- Keeps a lithium cell in its cradle in the base of a toy, also when the toy falls off a table upside down.
- The cell is 18.6 mm thick, 68 mm long and weighs 47 g. It lies level in a cradle that holds it sideways and endways.
- Two posts stand on either side of the cell's middle, 27 mm apart across it. Each has a pilot hole for a 2.6 × 8 tapping screw. Datum: the post tops.
- The top of the cell is 2 mm below the datum. A self-adhesive foam pad, 15 × 12 mm and 3 mm thick when free, goes between.
- Two motors hang 10 mm above the datum. A third stands beyond one of the posts, 6.5 mm from its axis, and reaches down to the datum.
- For a fall, take 100 g: 46 N upward from the cell.
- A service desk must be able to remove it with a screwdriver.

Two posts and a cell between them ask for a plain bridge. I mould it in ABS as a plate 16 × 35 × 2 mm with two 2.9 mm screw holes. It lies flat on the posts, so the 3 mm foam is squeezed to 2 mm and takes up the cell's tolerance.

The fall sets the stiffness. With 46 N in the middle of a 27 mm span, the bare plate would bend about 0.8 mm, most of the foam's 1 mm squeeze. Two ribs, 1.3 mm thick and 3 mm high, bring that down to about 0.15 mm. They run 29 mm, past both screws, and stand 9.7 mm apart, so heads and driver pass between them. Plate and ribs together are 5 mm high, half the room under the two upper motors, and the plate ends 2.5 mm short of the third.

Everything draws one way. The tool parts on top of the plate and needs no slide.

The part in build123d (millimetres):

```python
"""Cell clamp."""

import math
from build123d import *

WALL = 2
DRAFT = 0.8
CLEAR_D = 2.9
CELL_Y = -2
CELL_SCREWS = [(0, CELL_Y - 13.5), (0, CELL_Y + 13.5)]


def sin(a):
    return math.sin(math.radians(a))


def cos(a):
    return math.cos(math.radians(a))


CUT = Mode.SUBTRACT


def rib(at, size, root, tip, mode=Mode.ADD, turn=0):
    """A drafted block, of that size at its root."""
    with BuildSketch(Plane((*at, root), x_dir=(cos(turn), sin(turn), 0), z_dir=(0, 0, tip - root))) as outline:
        Rectangle(*size)
    extrude(outline.sketch, abs(tip - root), taper=DRAFT, mode=mode)


span = math.dist(*CELL_SCREWS)
with BuildPart() as clamp:
    with BuildSketch():
        RectangleRounded(16, span + 8, 3)
        with Locations((0, span / 2), (0, -span / 2)):
            Circle(CLEAR_D / 2, mode=CUT)
    extrude(amount=WALL)
    for side in (1, -1):
        rib((side * 5.5, 0), (1.3, span + 2), WALL, WALL + 3)

result = clamp.part
```
